Shell for the arm's big joints, 3,000 a year. Datum: output face, z = 0.

- Gear, output bearing and, behind them, the motor's 5 mm front plate, all 110 mm, from the front against a shoulder at z = 51; twelve M4 on a 102 mm circle.
- Stator, 85 mm, z = 52.5 to 91.5.
- Rear plate: 81 mm spigot, seat at z = 94, four M3 on a 101 mm circle.
- All three closely coaxial. Screw circles start half a pitch from the link or lock screw.
- Side link: seat 62.5 mm from the axis, centred at z = 78. Pilot 112 mm, 4 deep; twelve M5 on a 99 mm circle; M3 radial lock screw 1.7 mm above the seat, cap side.
- Four bus wires pass from link to rear.
- Cap: rim plane through z = 127, rising 15° toward the link.
- A plastic ring, 115.3 mm bore, snaps on in front of z = 14.

Torque: 345 N m. Knocks, spatter.

Three thousand a year and a shape full of ribs point to die casting, in A380. The barrel is 121 mm across, which leaves 5.5 mm round the gear bore, and 4.5 mm under the shallow panels at its front.

The bores step down from the front, 110, 85 and 81 mm, so one fine-boring cut makes them coaxial. A 4.5 mm web carries the shoulder. Behind it the stator sleeve stands inside the outer wall, with 2° of draft, and the wall has 1.25°. Eight short bosses and four tall posts join the two and take the gear screws; the posts also carry the rear plate.

Left solid, the metal between the side seat and the round room inside would be about 33 mm thick at the outer screws and would cast porous. Pockets between 2.6 mm ribs thin it, and keep 4.5 mm over the gear. A 22 mm wide window lets the wires through to the rear. Seats and threads are machined, then the outside is painted.

The part in build123d (millimetres):

```python
"""Large housing."""

import math
from functools import cache
from build123d import *

LEAD = 0.3  # lead-in chamfer
DRAFT = 2
PITCH = {2: 0.4, 2.5: 0.45, 3: 0.5, 4: 0.7, 5: 0.8, 6: 1, 8: 1.25}
TAP_DRILL = {2: 1.6, 2.5: 2.05, 3: 2.5, 4: 3.3, 5: 4.2, 6: 5, 8: 6.8}
HEX_WASHER = {3: (6, 0.5), 5: (9, 1)}  # ISO 10673, small series: across, thick
RIM_SLANT = 15
RELIEF = 1  # depth of the arched panel at the barrel's front
BEAD_AT, BEAD_R, BEAD_HEIGHT = 4.5, 1.5, 0.9  # the bead across a large barrel's panels, behind its front edge
WALL_DRAFT = 1.25
SNAP_GROOVE = 1.1
SEAL_WIDTH = 4
CLIP_PLAY = 0.1
CLIP_LAND = 1.2
WAVE_WASHER, SPIGOT = 1, 2
STAR_LIFT = 5
STAR = 1.5
NUT = 4
LINING = 0.5
PRESSURE_RING = 0.8
READER = (10, 18, 3)
READER_GAP = 0.5
LOWER_SPACER, ENCODER_PLATE, UPPER_SPACER, BOARD = 14, 2, 10, 1.6
TAIL_FLANGE = (0.75, 0.8)
POST_ANGLE = 45


class Module:
    """The sizes of one joint module."""


def module(**sizes):
    """A module from its sizes, with the stations along its axis that follow from them."""
    s = Module()
    vars(s).update(sizes)
    s.branch_end = s.seat + s.recess
    s.nose = s.front - 2
    s.spline_back = s.flange + s.spline
    s.outer_front = s.spline_back + 1
    s.brim_front = s.outer_front + s.bearing_width
    s.brim_back = s.brim_front + s.brim
    s.shoulder = s.brim_back + s.front_plate
    s.cam_back = s.spline_back + 1
    s.front_bearing_at = s.shoulder - 1.5 - s.front_bearing[2]
    s.front_bearing_back = s.front_bearing_at + s.front_bearing[2]
    s.clip_groove = s.clip[0] + CLIP_PLAY
    s.seal_at = s.front_bearing_at - s.clip_groove - CLIP_LAND - SEAL_WIDTH
    s.tube_seat = s.flange - s.nose_seal[2] - 0.5
    s.stator_at = s.shoulder + 1.5
    s.stator_back = s.stator_at + s.stator_length
    s.rotor_at = s.stator_at + (s.stator_length - s.rotor_length) / 2
    s.sleeve_end = s.stator_back + 0.5 + SPIGOT
    s.rear_bearing_at = s.sleeve_end + WAVE_WASHER
    s.back = s.rear_bearing_at + s.rear_bearing[2]
    s.tail_r = s.rear_bearing[0] / 2
    s.star_at = s.back + STAR_LIFT
    s.pressure_at = s.star_at - LINING - PRESSURE_RING
    s.clutch_at = s.pressure_at - s.clutch[4]
    s.shaft_end = s.star_at + STAR + NUT
    s.plate_at = s.back + LOWER_SPACER
    s.plate_top = s.plate_at + ENCODER_PLATE
    s.plate_r = s.pin_r + 4.5
    s.tail_top = s.plate_top + TAIL_FLANGE[1]
    s.hub_at = s.plate_top + READER[2] + READER_GAP
    s.board_at = s.plate_top + UPPER_SPACER
    s.tube_end = s.board_at + BOARD + 1
    return s


LARGE = module(
    name="Large", centre=78, seat=62.5, recess=4, barrel_r=60.5, branch_r=58, blend=4, front=14, nose_r=57.5, barb=0.6, arch=32, rim=127,
    cap_top=162, cap_round=7, cap_wall=2.5, ring_at=10.5, standoff_r=50, standoff=50, cap_screw=12, board_r=54, spacer_r=45,
    lip_r=56, lip=5.5, neck_r=42, coupling=(12, 49.5, 5, 14), keyhole=9.8,  # screws: count, radius, thread, length
    lock=("ISO4026", 3, 6), lock_height=1.7,
    rib=2.6, rib_rings=(16, 36), boss=8.5, window=(22, 33), pocket_round=2,
    flange=12, spline=10, spline_r=42.5, flex_r=31.2, race_r=45, bearing_width=20, brim=3, gear_r=55,  # size 25 hat-type gear
    output_screws=(16, 38.5, 4, 25), gear_screws=(12, 51, 4, 35), cam_screws=(6, 16.2, 3, 12), rear_screws=(4, 50.5, 3, 16), cam_web=6,
    front_plate=5, hub_r=28, front_bearing=(35, 47, 7), rear_bearing=(25, 37, 7), tail_bearing=(17, 23, 4), abutment=18.7, clip=(1.5, 2.3, 0.6),  # clip: thick, wide, sunk
    seal=(40, 50), nose_seal=(25, 32, 4), spline_ring=(67, 1), brim_ring=(93, 1),
    pin=(5, 10, 12), spring=(0.4, 7, 6.5), spring_sink=0.5, spoke=4,  # pin: shank, head, length; spring: wire, outside, free length
    stator_r=42.5, stator_length=39, rotor_r=26.5, rotor_bore=15, rotor_length=28, shaft_bore=10, lead_r=38,
    clutch=(30.5, 46.5, 0.6, 2, 1.75), clutch_free=2.1, lining=(30, 46), shim=(30, 42),  # springs: bore, outside, thickness, count, fitted height
    web=4.5, wall_r=55.5, sleeve_r=46.8, spigot_r=40.5, rear_plate_r=55.5, pin_r=34, magnet_r=(19, 23), motor_socket_r=43.5, motor_socket_x=0,
    tube_r=8.5, tube_bore=7, tube_flange_r=22.5, tube_screw_r=19, bus_y=6.5, bus_in=19, bus_out=32, bridge=(25, 2.6),  # bridge: span, off the axis
    bus_power=(32, 6.5, 0), phases="UVW",  # x of the outer socket, y of both, and how the inner one and the motor's are turned
    power_pins={"+48V": 2, "GND": 1},  # pin 1 of an XT30 is its minus
    ratio=121, rated=125, peak=207, speed=150,
)
DOWN = (Align.CENTER, Align.CENTER, Align.MAX)
UP = (Align.CENTER, Align.CENTER, Align.MIN)
FLIP = Rot(180, 0, 0)


def tan(degrees):
    return math.tan(math.radians(degrees))


def circle(count, r, z=0, start=None):
    """Places on a pitch circle; the first lies half a step from x unless start is given."""
    start = 180 / count if start is None else start
    return [Rot(0, 0, start + 360 * k / count) * Pos(r, 0, z) for k in range(count)]


def flipped(places):
    return [place * FLIP for place in places]


def on(frame, places):
    return [frame * place for place in places]


def half_section(points):
    """Section of a round piece from (r, z) corners; a third number chamfers the corner, or rounds it if negative."""
    with BuildSketch(Plane.XZ) as sketch:
        Polygon(*[p[:2] for p in points], align=None)
        for r, z, size in (p for p in points if len(p) == 3):
            corner = sketch.vertices().sort_by_distance((r, z, 0))[0]
            if size > 0:
                chamfer(corner, size)
            else:
                fillet(corner, -size)
    return sketch.sketch


def drill(places, d, depth):
    """Holes into the part in hand, against each place's z."""
    with Locations(*places):
        Cylinder(d / 2, depth, align=DOWN, mode=Mode.SUBTRACT)


def tap(places, d, depth):
    """Blind threads, with the tap drill two pitches deeper."""
    drill(places, d, depth)
    drill(places, TAP_DRILL[d], depth + 2 * PITCH[d])


def branch(s):
    return Plane((s.seat, 0, s.centre), x_dir=(0, 0, 1), z_dir=(1, 0, 0)).location


def coupling_screws(s, z=0):
    return circle(*s.coupling[:2], z)


def coupling_depth(s):
    _, _, d, length = s.coupling
    return length - HEX_WASHER[d][1] - s.lip + 1.8


def lock_place(s, out=0):
    return Pos(s.branch_r + out, 0, s.lock_height) * Rot(0, 90, 0)


def cut_recess(s, frame):
    """The pilot recess of a coupling seat, and the thread of its radial lock screw."""
    revolve(frame * half_section([(0, 0), (s.lip_r, 0), (s.lip_r, s.recess - LEAD), (s.lip_r + 2 * LEAD, s.recess + LEAD), (0, s.recess + LEAD)]), Axis(frame), mode=Mode.SUBTRACT)
    drill([frame * lock_place(s, 1)], s.lock[1], 4)


def rim_plane(s, lift=0):
    return Plane(Pos(0, 0, s.rim + lift) * Rot(0, -RIM_SLANT, 0))


@cache
def housing_skin(s):
    """Barrel and side branch, blended, with the arched panel on both flanks."""
    with BuildPart() as panel:
        with BuildSketch(Plane.XZ):
            with BuildLine():
                arch = ThreePointArc((-s.barrel_r - 2, s.front + 2), (-0.1 * s.barrel_r, s.front + s.arch), (0.92 * s.barrel_r, s.front - 1))
                Polyline(arch @ 1, (-s.barrel_r - 2, s.front - 1), arch @ 0)
            make_face()
        extrude(amount=s.barrel_r + 2, both=True)
        Cylinder(s.barrel_r - RELIEF, s.rim, rotation=(0, 0, 180), align=UP, mode=Mode.SUBTRACT)
    with BuildPart() as skin:
        Cylinder(s.barrel_r, s.cap_top, rotation=(0, 0, 180), align=UP)
        with Locations(branch(s) * Pos(0, 0, s.recess)):
            Cylinder(s.branch_r, s.branch_end, align=DOWN)
        fillet(skin.edges().filter_by(GeomType.BSPLINE), s.blend)
        split(bisect_by=Plane.XY.offset(s.front))
        split(bisect_by=rim_plane(s), keep=Keep.BOTTOM)
        add(panel.part, mode=Mode.SUBTRACT)
        if s is LARGE:
            with Locations((0, 0, s.front + BEAD_AT)):
                Torus(s.barrel_r - RELIEF + BEAD_HEIGHT - BEAD_R, BEAD_R, rotation=(0, 0, 180))
    return skin.part


@cache
def housing_room(s):
    """The cast room behind the web: round the motor sleeve, between the screw ribs, and up to the rim."""
    floor = s.shoulder + s.web
    count, _, d, _ = s.gear_screws
    with BuildPart() as room:
        revolve(half_section([(0, s.sleeve_end), (s.sleeve_r - (s.sleeve_end - floor) * tan(DRAFT), s.sleeve_end), (s.sleeve_r, floor, -1.5), (s.wall_r, floor, -1.5),
                              (s.wall_r + (s.cap_top - floor) * tan(WALL_DRAFT), s.cap_top), (0, s.cap_top)]), Axis.Z)
        posts = [POST_ANGLE + 90 * k for k in range(4)]
        bosses = [a for a in (360 * (k + 0.5) / count for k in range(count)) if a not in posts]
        for angles, top, thread in ((bosses, s.shoulder + 3.5 * d, d), (posts, s.sleeve_end, s.rear_screws[2])):
            with BuildSketch(Plane.XY.offset(floor - 1)):
                with Locations(*[Rot(0, 0, a) * Pos((s.sleeve_r + s.wall_r) / 2, 0) for a in angles]):
                    Rectangle(s.wall_r - s.sleeve_r + 8, thread + 3 + 2 * (top - floor) * tan(DRAFT))
            extrude(amount=top - floor + 1, taper=DRAFT, mode=Mode.SUBTRACT)
    return room.part


@cache
def branch_pockets(s):
    """The pockets between the ribs of the branch face, down to the barrel, and the wire window through it."""
    count, outer, floor = s.coupling[0], s.lip_r - 1, s.gear_r + s.web
    mouth = Plane(branch(s) * Pos(0, 0, 1) * FLIP)
    with BuildPart() as pockets:
        for r0, r1 in ((s.rib_rings[0] + s.rib, s.rib_rings[1]), (s.rib_rings[1] + s.rib, outer)):
            with BuildSketch(mouth) as cells:
                with Locations(Rot(0, 0, 180 / count)):
                    Circle(r1)
                    Circle(r0, mode=Mode.SUBTRACT)
                ribs = circle(count, outer / 2 + 1)
                with Locations(*(ribs if r1 == outer else ribs[1:-1])):  # none across the window
                    Rectangle(outer, s.rib, mode=Mode.SUBTRACT)
                with PolarLocations(s.coupling[1] + 5, count, 180 / count):
                    SlotCenterToCenter(10, s.boss, mode=Mode.SUBTRACT)
                flank = math.hypot(s.coupling[1], s.boss / 2)
                fillet([v for v in cells.vertices() if abs(math.hypot(v.X, v.Y) - flank) > 0.01], s.pocket_round)
            extrude(amount=s.seat + 2 - math.sqrt(floor**2 - r1**2), taper=WALL_DRAFT)
        with Locations(mouth):
            Cone(s.rib_rings[0], s.rib_rings[0] - 1, 12, align=UP)
        Cylinder(floor, s.cap_top, rotation=(0, 0, 180), align=UP, mode=Mode.SUBTRACT)
        width, reach = s.window
        with BuildSketch(mouth):
            with Locations(((reach - width / 3) / 2, 0)):
                RectangleRounded(reach + width / 3, width, 3)
        extrude(amount=s.seat + 4 - s.wall_r, taper=DRAFT)
    return pockets.part


s = LARGE

count, r, d, length = s.gear_screws
with BuildPart() as part:
    add(housing_skin(s))
    revolve(half_section([(0, s.nose), (s.nose_r, s.nose), (s.nose_r, s.front - SNAP_GROOVE), (s.nose_r - s.barb, s.front - SNAP_GROOVE), (s.nose_r - s.barb, s.front), (0, s.front)]), Axis.Z)
    add(housing_room(s), mode=Mode.SUBTRACT)
    revolve(half_section([(0, s.nose), (s.gear_r + LEAD, s.nose), (s.gear_r, s.nose + LEAD), (s.gear_r, s.shoulder), (s.stator_r + LEAD, s.shoulder), (s.stator_r, s.shoulder + LEAD),
                          (s.stator_r, s.stator_back), (s.spigot_r, s.stator_back), (s.spigot_r, s.sleeve_end), (0, s.sleeve_end)]), Axis.Z, mode=Mode.SUBTRACT)
    cut_recess(s, branch(s))
    seats = on(branch(s), coupling_screws(s))
    metal = [s.seat - math.sqrt(s.gear_r**2 - place.position.Y**2) for place in seats]
    through = coupling_depth(s) + 4  # beside the barrel's crest the threads run right through
    drill([place for place, thick in zip(seats, metal) if thick < through], s.coupling[2], through - 1)
    tap([place for place, thick in zip(seats, metal) if thick >= through], s.coupling[2], coupling_depth(s))
    tap(flipped(circle(count, r, s.shoulder)), d, s.outer_front + length - s.shoulder + 1.2)
    count, r, d, length = s.rear_screws
    tap(circle(count, r, s.sleeve_end, POST_ANGLE), d, length - (s.back - s.sleeve_end) + 1.2)
    add(branch_pockets(s), mode=Mode.SUBTRACT)

result = part.part
```
